- Design the jaw of a toy bug that is on the right as seen from in front. It is fixed, shows about 33 mm in front of the body, and curves in toward a mirrored partner.
- Datum: x from the toy's middle plane, y forward from the line of the two mounting posts, z up from their seat.
- Posts: 4.4 mm across, slightly tapered, 3.9 mm high, at x = 9.5 and x = 20.8. The first takes a 2.3 mm tapping screw with a 7 mm washer head.
- The body's front wall has its inner face at y = 4. Its opening reaches x = 20.3, with its sill at z = 0.
- The shell's lower edge is at z = 5.4.
- Behind the root stand a round boss for a shell screw, 7.6 mm across at x = 26, y = −5.3, and the wheel well's round wall, 23.7 mm in outer radius about x = 0, y = −25.8, up to z = 3.1.
- The floor is at z = −26.6.
- The 250 g toy drives into walls at 0.46 m/s and may fall 1 m onto this jaw. Ages six and up.
- 60,000 a year.

A jaw that sticks out is the first thing to hit the floor, so it should bend and spring back. I mould it in PP.

The root is 4 mm thick and 6.8 mm wide, with two 4.6 mm holes. It drops over both posts, so the jaw cannot turn and one screw is enough. It stands 0.1 mm above the post tops, so the washer head clamps the plastic. Its outer end reaches x = 24.2, behind the wall beside the opening, which helps to stop a pull from outside.

The shank is 12.4 mm wide behind the wall, and narrows from 11.6 mm to about 10.2 mm on its way through the opening. Outside, the jaw first deepens from 4 mm to 4.7 mm, and then slims toward the tip, where it is about 2.3 mm thick, so it gives most at the end. The tip is rounded to about 0.9 mm in plan, and the top edge is bevelled. A tooth and a hollow shape the inner edge, and a shallow round dimple marks the top.

The part in CadQuery (millimetres):

```python
"""Right pincer, as seen from in front.

Drawn in its place in the toy: z counts from the floor, so the seat is at z = 26.6.
Forward is -y, and the line of the posts is at y = -42.8.
"""

import math
import cadquery as cq

BOSS = 4.4
SKIRT = (32, 50.5, 13)
SEAM = SKIRT[0]
JAW_SEAT = 26.6
PINCER_OUTER = [(17.4, -50), (17.5, -56), (15, -61.5), (15.5, -67), (15.1, -73), (11.6, -79.5), (4.4, -83.9), (3.3, -83.5), (3.4, -82.5), (6.6, -79.5), (8.2, -74.4)]
PINCER_TOOTH = [(6.2, -73), (5.8, -70.4), (7.8, -69.4)]
PINCER_GULLET = [(8.1, -65), (4.9, -60.8)]
PINCER_TOP, PINCER_FALL, PINCER_DOT, PINCER_UNDER = (-71, 27.8), 0.14, (11.8, -71), [(-86, 23.6), (-60, 24.6)]
PINCER_SCREW, PINCER_PEG, PINCER_SHANK, ROOT_R, ROOT_T = (9.5, -42.8), (20.8, -42.8), (7.2, 19.6), 3.4, 4


def tan(angle):
    return math.tan(math.radians(angle))


def bore(at, z0, z1, d, lead=0.3):
    """A plain hole from its mouth at z0, with a lead-in."""
    mouth = cq.Solid.makeCone(d / 2 + lead * tan(40), d / 2, lead, cq.Vector(*at, z0))
    return cq.Workplane("XY", origin=(*at, z0)).circle(d / 2).extrude(z1 - z0).union(cq.Workplane(obj=mouth))


def grown(points, by):
    """A polygon with each side moved: outward if it runs counter-clockwise, inward if it runs clockwise, as the pincer's outline does."""
    corners = []
    for a, b, c in zip(points[-1:] + points, points, points[1:] + points[:1]):
        m, n = (cq.Vector(q[1] - p[1], p[0] - q[0]).normalized() for p, q in ((a, b), (b, c)))
        shift = (m + n) * (by / (1 + m.dot(n)))
        corners.append((b[0] + shift.x, b[1] + shift.y))
    return corners


def pincer_top(y):
    return PINCER_TOP[1] + PINCER_FALL * (y - PINCER_TOP[0])


PINCER_SOLE = [*PINCER_UNDER, (-SKIRT[1] - 0.5, JAW_SEAT), (PINCER_SCREW[1] + ROOT_R + 1, JAW_SEAT)]


def pincer_plan(drop, inset):
    """The pincer's outline, that far under its sloping top."""
    (inner, outer), end = PINCER_SHANK, PINCER_SCREW[1]
    points = grown([*PINCER_OUTER, *PINCER_TOOTH, *PINCER_GULLET, (inner, -54), (inner, end), (outer, end), (outer, -45)], inset)
    points = [cq.Vector(x, y, pincer_top(y) - drop) for x, y in points]
    tooth, gullet = len(PINCER_OUTER) - 1, len(PINCER_OUTER + PINCER_TOOTH) - 1
    shank = points[gullet + 2:] + points[:1]
    edges = [cq.Edge.makeThreePointArc(*points[k:k + 3]) for k in range(0, tooth, 2)]
    edges += [cq.Edge.makeLine(points[k], points[k + 1]) for k in range(tooth, gullet)]
    edges.append(cq.Edge.makeThreePointArc(*points[gullet:gullet + 3]))
    edges += [cq.Edge.makeLine(a, b) for a, b in zip(shank, shank[1:])]
    return cq.Wire.assembleEdges(edges)


top = JAW_SEAT + ROOT_T
blade = cq.Solid.makeLoft([pincer_plan(6.5, 0), pincer_plan(0.5, 6 * tan(1.2)), pincer_plan(0, 0.55)], True)
side = (
    cq.Workplane("YZ")
    .polyline([*PINCER_SOLE, (PINCER_SOLE[-1][0], top), (PINCER_SOLE[0][0], top)])
    .close()
    .extrude(PINCER_PEG[0])
)

# the root drops over two posts
root = (
    cq.Workplane("XY", origin=((PINCER_SCREW[0] + PINCER_PEG[0]) / 2, PINCER_SCREW[1], JAW_SEAT))
    .slot2D(PINCER_PEG[0] - PINCER_SCREW[0] + 2 * ROOT_R, 2 * ROOT_R)
    .extrude(ROOT_T, taper=1)
)

dot_floor = PINCER_TOP[1] - 0.35
dot = cq.Workplane("XY", origin=(*PINCER_DOT, dot_floor)).circle(2.6 / 2).extrude(SEAM - dot_floor)

pincer = cq.Workplane(obj=blade).intersect(side).union(root).cut(dot)
for at in (PINCER_SCREW, PINCER_PEG):
    pincer = pincer.cut(bore(at, JAW_SEAT, top, BOSS + 0.2))

result = pincer
```
